This disc carries three swinging blades under a robotic mower and turns at 2,900 rpm, in both directions. Datum: the motor's axis, with z 0 at the blades' lower face, z up, mm.

- Blades: 35 × 18 × 0.8, pivot 9.5 from one end, on a circle of radius 64. They must be able to fold in when they hit something.
- Pivots: three knurled M4 inserts, 8.2 long for a 5.6 hole, melted in from below; their heads bear at z 1.9.
- Motor hub: a hexagon 14 across flats and 8 high stands at z 5.4, with a spigot 10 across down to z 1.95. A screw with a 12 mm washer clamps from below.
- Shield above: ceiling at z 15, with a ring at radius 29.4 to 31.4 hanging down to z 11. Grass must not get past it to the motor's shaft.
- Loads: 22 N outward at each pivot, 0.4 N m.
- Wet grass, stones. 30,000 a year.

Stones hit this part, so I want it tough and light, and it must run true. PA6-GF30 does that. The middle is a hole, and a single sprue beside it would fill one side first, so three gates 120° apart, between the hub's socket and the collar, fill it evenly for balance. Each lies in line with a pivot, so that the seams where the three flows meet, which are weak in glass-filled nylon, run midway between the insert bosses.

The disc is 3.5 mm thick, as the hub's spigot asks. Its radius is 75 mm: a blade folded straight in has its short end at 64 + 9.5 = 73.5 mm, still under the disc. The underside is flat, so the blades swing freely and grass finds little to hold on to. The mould parts there.

On top a raised rim and six ribs 2 mm thick stiffen it. The insert bosses are 12 mm across, which leaves about 3 mm of plastic round each 5.6 mm hole. Glass-filled nylon cracks from sharp inside corners when stones strike it, so rim, collar, hub socket, ribs and bosses all meet the disc in corners rounded with 1 mm. Where the ribs run into rim and collar, the corners beside them and along their tops are rounded likewise. Only the corner round the floor inside the hub socket has no more than 0.3 mm, as the hub's edge is chamfered by just 0.4 mm and must sit flat there.

A hexagonal socket takes the motor's torque. Round it a collar of radius 28 mm rises inside the shield's hanging ring, and grass would have to turn twice to reach the shaft. It ends 2.1 mm below the ceiling.

The part in CadQuery (millimetres):

```python
"""Blade disc. The brief's z 0, the blades' lower face, is at z = CUT_Z = 40 here."""

import math
import cadquery as cq

WALL = 3.5
CUT_Z = 40
DISC_HUB_AF = 14
DISC_SPIGOT = 10
BLADES = 3
PIVOT_R = 64
SHOULDER_LONG = 1.1
DISC_R = 75
BLADE_INSERT = (5.6, 8.2)
INSERT_HEAD = (8, 0.8)
CORNER_R = 1
SOCKET_CORNER_R = 0.3  # stays clear of the hub's chamfer of 0.4
DISC_Z = CUT_Z + SHOULDER_LONG + INSERT_HEAD[1]


def tan(degrees):
    return math.tan(math.radians(degrees))


def polar(r, degrees):
    return r * math.cos(math.radians(degrees)), r * math.sin(math.radians(degrees))


def turned(profile):
    """A solid of revolution from points (radius, place along the axis)."""
    return cq.Workplane("XZ").polyline(profile).close().revolve(360, (0, 0), (0, 1))


def hexagon(af, corner_r):
    corners = [polar(af / math.sqrt(3), 60 * k) for k in range(6)]
    return cq.Sketch().polygon(corners + corners[:1]).vertices().fillet(corner_r)


top = DISC_Z + WALL
widening = 7 * tan(0.5)
socket = (
    cq.Workplane("XY", origin=(0, 0, top))
    .placeSketch(
        hexagon(DISC_HUB_AF + 0.1, 0.6),
        hexagon(DISC_HUB_AF + 0.1 + 2 * widening, 0.6 + widening).moved(cq.Location((0, 0, 7))),
    )
    .loft(ruled=True)
    .faces("<Z")
    .edges()
    .fillet(SOCKET_CORNER_R)
)

# the rooms between the ribs, rounded before they are cut out; the ring's seam lies in a rib
crest = 1 - 8 * tan(0.5)
rib = (
    cq.Workplane("YZ")
    .polyline([(-1, top - 1), (1, top - 1), (crest, top + 7), (-crest, top + 7)])
    .close()
    .extrude(DISC_R, both=True)
)
rooms = turned(
    [(28.3, top), (DISC_R - 2.5, top), (DISC_R - 2.4, top + 6), (28.2, top + 6)]
).rotate((0, 0, 0), (0, 0, 1), 30)
for a in (30, 90, 150):
    rooms = rooms.cut(rib.rotate((0, 0, 0), (0, 0, 1), a))
rooms = rooms.edges("not >Z").fillet(CORNER_R)

# between collar and rim it is solid up to the ribs' tops, until the rooms are cut
disc = turned(
    [
        (0, DISC_Z),
        (DISC_R, DISC_Z),
        (DISC_R - 0.2, top + 5),
        (DISC_R - 2.2, top + 5),
        (DISC_R - 2.3, top + 3),
        (28.1, top + 3),
        (28, top + 7.5),
        (26.2, top + 7.5),
        (26, top),
        (10.5, top),
        (10.3, top + 6.5),
        (0, top + 6.5),
    ]
)
disc = (
    disc.edges("%CIRCLE")
    .filter(lambda e: top - 0.1 < e.Center().z < top + 3.1)
    .fillet(CORNER_R)
    .cut(rooms)
)

boss_high = DISC_Z + BLADE_INSERT[1] + 0.5 - (top - 1)
boss = cq.Solid.makeCone(6, 6 - boss_high * tan(1), boss_high)
bosses = (
    cq.Workplane("XY", origin=(0, 0, top - 1))
    .polarArray(PIVOT_R, 0, 360, BLADES)
    .eachpoint(lambda loc: boss.moved(loc), useLocalCoordinates=True)
)
disc = (
    disc.union(bosses)
    .edges("%CIRCLE")
    .filter(lambda e: abs(e.Center().z - top) < 0.01 and 5 < e.radius() < 7)
    .fillet(CORNER_R)  # the bosses' feet
)

result = (
    disc.cut(socket)
    .faces("<Z")
    .workplane(origin=(0, 0, DISC_Z))
    .hole(DISC_SPIGOT + 0.1)
    .polarArray(PIVOT_R, 0, 360, BLADES)
    .hole(BLADE_INSERT[0])
)
```
